- Press-to-release latch at each end of a server's front cover.
- Datum, mm: pivot pin's axis (pin 3 × 26); x outboard, z forward.
- Steel catch: outer face at x 0, window 12 wide, bar from z −13 to −10.5. Hook it from outboard.
- Cover's face: 2.5 thick, front at z 6.2 above the pin, falling outboard at 13.8°. Opening 21.6 along the slope × 31.6, outboard edge at x −9.7; corner radii 5 outboard, 2 inboard. Pad to sit flush.
- Spring: 6.5 across, 10.5 long, 12 N, square to the face, 11 outboard along the slope; its front end sits 0.6 into the face's back.
- Side stays 10.2 apart.
- Keep clear: seating plane z −18.5; on it two screw heads, 9.5 × 3.7, at x 10.55, 15.9 to either side of the latch's middle.
- Hold 25 N forward pull at friction 0.15, but slip off unbroken if forced.
- Finger 15 N; thumb 100 N.
- V-0; 60,000 a year.

Pad, lever, hook and spring cup are one PC-ABS V0 moulding. The mould opens along the pin, so the hook is no undercut; one slide forms the pad's face and the cup.

- The pad has a 0.7 mm gap all round. Its middle is 22 mm from the pin, so the spring's 12 N at 11 mm needs only about 6 N to start it.
- A lip behind the face stops the return with the pad flush. The tail's corner stops the press at 10.5°.
- The hook overlaps the catch by 1.4 mm and ends 1.1 mm clear of it. The screw heads lie 6 mm beyond its sides.
- Its holding face slopes 28°: it holds about 30 N at a friction of 0.15, then cams off. A 27° ramp leads it in.
- A 1.5 mm keel under the 2.6 mm pad and a 3 mm web along the lever carry the thumb's load past the pin.
- The cup narrows to 6.3 mm at its floor, so it nips the end coil by about 0.17 mm and keeps the spring in during assembly; the spring is pressed home. A floor of 6.5 mm, the spring's own size, would leave the coil about 0.03 mm loose, and the spring could drop out.

The model, in CadQuery:

```python
"""Button. Pad, lever and hook in one; the lever is drafted along the pivot.

The latch's frame: origin on the pin's axis, x outboard along the cover's sloping face, z forward and square to that face.
"""

from math import atan, cos, degrees, radians, sin, tan
import cadquery as cq

length = 482
depth = 37
end_depth = 20
slope_run = 69
wall, face_wall, rib, rib_draft, root_r = 2, 2.5, 1.5, 0.5, 0.3
window_x, window_l, window_w, window_r_out, window_r_in = 212.3, 21.6, 31.6, 5, 2
gap, pad_edge_r = 0.7, 0.5
pad_t = 2.6
catch_x = 222
catch_z = 5.5
catch_bar = 2.5
pivot_z = 18.5
swing = 10.5
bore_play = 0.2
pin_d = 3
hook_w, overlap, barb, barb_land, hold_angle, ramp_angle, nose_z, nose_t = 10, 1.4, 2, 0.4, 28, 27, 0.4, 1
hub_d, arm_top, arm_t, keel_t, keel_drop, web_t, tail_l = 6, 3.2, 3, 1.5, 7, 3, 16
lip_t, lip_over, lip_stem = 1.6, 3, 1.2
spring_d = 6.5
fitted_l = 10.5
spring_at = 11
cup_d = 7.2
cup_nip = 0.2
seat_deep = 0.6
rise = (depth - end_depth) / slope_run
slope = degrees(atan(rise))


def face_z(x):
    return end_depth + rise * (length / 2 - x)


def upright(x, z):
    """A point of the hook, given outboard of the catch's face and forward of the seating plane, in the latch's frame."""
    a, z = radians(slope), z - pivot_z
    return (x * cos(a) - z * sin(a), x * sin(a) + z * cos(a))


pad_top = (face_z(catch_x) - pivot_z) * cos(radians(slope))
pad_back, face_back = pad_top - pad_t, pad_top - face_wall * cos(radians(slope))
window_in = upright(window_x - catch_x, face_z(window_x))[0] - window_l
cup_floor = face_back + seat_deep - fitted_l

tail_top = (face_back - tail_l * sin(radians(swing))) / cos(radians(swing))
in_pad, lip_back, tail_back, cup_x = pad_back + pad_t / 4, face_back - lip_t, cup_floor - wall, 2 * spring_at - tail_l
lip_x, pad_x = window_in + gap + rib, window_in + window_l - gap
shank_x, tip_z = barb - overlap, catch_z - overlap * tan(radians(hold_angle))
nose_x = (tip_z - barb_land - nose_z) * tan(radians(ramp_angle)) - overlap

pad = (
    cq.Workplane("XY", origin=(window_in + window_l / 2, 0, pad_back - 1))
    .box(window_l - 2 * gap, window_w - 2 * gap, pad_t + 1, centered=(True, True, False))
    .edges("|Z and >X").fillet(window_r_out - gap)
    .edges("|Z and <X").fillet(window_r_in - gap)
    .faces(">Z").edges().fillet(pad_edge_r)
)
pad = pad.intersect(
    cq.Workplane("XZ", origin=(0, 0, pad_back + pad_t))
    .rect(4 * window_l, 2 * pad_t)
    .extrude(window_w / 2, both=True, taper=rib_draft)
)

# Arm from the pad over the hub to the tail, whose outer corner ends the stroke on the back of the face
arm_points = [
    (pad_x - wall, in_pad), (pad_x - wall, arm_top - arm_t), (0, arm_top - arm_t), (cup_x, tail_top - arm_t), (cup_x, cup_floor),
    upright(shank_x, pivot_z + cup_floor - wall / 2),
    # Hook: a ramp leads it in; its sloping face draws the rim home, and lets go before a bezel prised from its other end can break it
    upright(shank_x, tip_z + barb * tan(radians(hold_angle))), upright(-overlap, tip_z), upright(-overlap, tip_z - barb_land),
    upright(nose_x, nose_z), upright(nose_x + nose_t, nose_z), (cup_x + rib / 2, tail_back),
    (tail_l, tail_back), (tail_l, tail_top), (cup_x + rib, tail_top), (rib, arm_top), (pad_x + gap, arm_top), (pad_x - gap, in_pad),
]
arm_profile = (
    cq.Sketch()
    .polygon(arm_points + arm_points[:1])
    .vertices(cq.selectors.BoxSelector((0, -2 * pivot_z, -1), (spring_at, cup_floor - root_r, 1)))
    .fillet(root_r)
)
arm = cq.Workplane("XZ").placeSketch(arm_profile).extrude(hook_w / 2, both=True, taper=rib_draft)

# Lip: rests on the back of the face and sets the pad flush
lip = (
    cq.Workplane("XZ")
    .polyline([(window_in - lip_over, lip_back), (lip_x, lip_back), (lip_x, in_pad), (lip_x - lip_stem, in_pad),
               (lip_x - lip_stem, face_back), (window_in - lip_over, face_back)])
    .close()
    .extrude(hook_w / 2, both=True, taper=rib_draft)
)
hub = cq.Workplane("XZ").circle(hub_d / 2).extrude(hook_w / 2, both=True, taper=rib_draft)

# Keel and web carry a thumb's full force from the pad past the pivot to the tail
keel = (
    cq.Workplane("XZ")
    .polyline([(lip_x - rib / 2, in_pad), (lip_x - rib / 2, lip_back + lip_t / 4), (pad_x - wall, -keel_drop),
               (pad_x - 1, -keel_drop), (pad_x - 1, in_pad)])
    .close()
    .extrude(keel_t / 2, both=True)
)
web = (
    cq.Workplane("XZ")
    .polyline([(pad_x - rib, arm_top - 1), (pad_x - rib, -keel_drop), upright(shank_x + 1, catch_z + catch_bar + 1),
               upright(shank_x + wall, catch_z), (tail_l - 1, tail_back + root_r), (spring_at, tail_top - 1), (0, arm_top - 1)])
    .close()
    .extrude(web_t / 2, both=True)
)

# Bore for the pin; cup for the spring, which narrows until it nips the end coil
bore = cq.Workplane("XZ").circle((pin_d + bore_play) / 2).extrude(hook_w, both=True, taper=-rib_draft)
cup = cq.Workplane(obj=cq.Solid.makeCone((spring_d - cup_nip) / 2, cup_d / 2, fitted_l, pnt=cq.Vector(spring_at, 0, cup_floor)))

result = pad.union(arm).union(lip).union(hub).union(keel).union(web).cut(bore).cut(cup)
```
